A stainless chamber that reaches 145 °C hangs at its front in the painted frame of an incubator, and the piece between them must carry about 440 N, its share with full shelves and one drawn out, yet stand 4 mm off the frame. The chamber's outside is 517 x 613 mm with 36.5 mm corners, and its floor and roof can spring slightly; from its centre, seen from the front, M4 screws come through the frame 240 and 270 mm to each side, 341.3 mm above and 340.8 mm below, and 284 mm to the left, 49 mm above and below. A plastic door switch, 9.2 mm across, passes 266 mm to the left and 312 mm above, and insulation begins 7.5 mm behind the frame's inner face, on which a foil heater 1 mm thick runs round the chamber, 4.5 to 14.5 mm from it; yearly need, 1,000.

The chamber's full heat must not reach the frame's paint, so this flange touches it only through ten small standoffs. They are pressed into 7.1 mm holes and stand 4 mm proud, and on average each carries 440/10 = 44 N.

I cut a flat ring from 2 mm 304L by laser. It welds to the chamber in the same metal and is electropolished with it. Outside it measures 590 x 700 mm, which leaves at least 5 mm of metal beyond every standoff. With 4 mm of air and 2 mm of sheet, 1.5 mm remains to the insulation. Over the foil heater the air is 3 mm.

The opening is 518 x 614 mm, so it slips over the chamber with 0.5 mm all round. That play alone would let it sit off centre. At top and bottom a land 160 mm wide therefore closes the gap; it bears on the floor and roof, which can give a little if the fit is tight. The lands centre the ring only in height; sideways the 0.5 mm of play remains, and the welding jig must centre it.

The switch has a 14 mm hole, which keeps the hot metal 2.4 mm from its plastic body.

CAD program (FreeCAD, mm):

```python
"""Chamber flange. Its centre is at x = 0, z = MID (608); y = 0 is the frame's front face, and +Y runs into the cabinet."""

import FreeCAD as App
import Part
from FreeCAD import Vector

SIDES = (-1, 1)
T = 1.5
FIT = 0.5  # play where one welded assembly slides over another
DOOR_BOTTOM = 232
DOOR_TOP = 984
MID = (DOOR_BOTTOM + DOOR_TOP) / 2
ROOM_W = 514
ROOM_H = 610
ROOM_R = 35
WALL_Z = ROOM_H / 2 + T
FLANGE_W = 590
FLANGE_H = 700
FLANGE_T = 2
BOARD_FRONT = 9
BREAK, BREAK_POST = 4, 7.1  # standoffs keep an air gap between the hot flange and the frame
GLASS_H = 640
GLASS_PIVOT = 272
CLAMP_H = 20
CLAMP_GRIP = 12
LUG_PIN, LUG_PITCH, LUG_SCREW, PIVOT_WASHER = 17, 30, 12, 0.8
KEEPER_X = -284

PIVOT_Z = GLASS_H / 2 + CLAMP_H - CLAMP_GRIP
LUGS = [(s, MID + s * (PIVOT_Z + PIVOT_WASHER + play)) for s, play in zip(SIDES, (0, 0.5))]
LUG_SCREWS = [
    Vector(GLASS_PIVOT - LUG_PIN + side * LUG_PITCH / 2, 0, z + s * LUG_SCREW)
    for s, z in LUGS
    for side in SIDES
]
SPARE_SCREWS = [Vector(-p.x, 0, p.z) for p in LUG_SCREWS]
KEEPER_SCREWS = [Vector(KEEPER_X, 0, MID + s * 49) for s in SIDES]
FLANGE_POSTS = [Vector(p.x, T + BREAK + FLANGE_T, p.z) for p in SPARE_SCREWS + KEEPER_SCREWS + LUG_SCREWS]
DOOR_SWITCH = Vector(-266, 0, MID + 312)


def block(x0, x1, y0, y1, z0, z1):
    corner = Vector(min(x0, x1), min(y0, y1), min(z0, z1))
    return Part.makeBox(abs(x1 - x0), abs(y1 - y0), abs(z1 - z0), corner)


def rounded_block(w, h, r, y0, y1):
    """A block centred on the door's middle, its four edges along Y rounded."""
    body = block(-w / 2, w / 2, y0, y1, MID - h / 2, MID + h / 2)
    corners = [e for e in body.Edges if abs(e.CenterOfMass.y - (y0 + y1) / 2) < 1e-4]
    return body.makeFillet(r, corners)


def holes(places, d, reach=6):
    return [Part.makeCylinder(d / 2, 2 * reach, p - Vector(0, reach, 0), Vector(0, 1, 0)) for p in places]


def room_outline(grow, y0, y1):
    """The chamber's rounded section, grown all round."""
    return rounded_block(ROOM_W + 2 * grow, ROOM_H + 2 * grow, ROOM_R + grow, y0, y1)


flange = rounded_block(FLANGE_W, FLANGE_H, 8, T + BREAK, T + BREAK + FLANGE_T)
flange = flange.cut(room_outline(T + FIT, 0, BOARD_FRONT))
# two lands centre it in height, where floor and roof can spring
lands = [
    block(-80, 80, T + BREAK, T + BREAK + FLANGE_T, MID + s * WALL_Z, MID + s * (WALL_Z + 2 * FIT))
    for s in SIDES
]
flange = flange.multiFuse(lands).removeSplitter()
flange = flange.cut(holes(FLANGE_POSTS, BREAK_POST) + holes([DOOR_SWITCH], 14, BOARD_FRONT))

result = flange
Part.show(result)
```
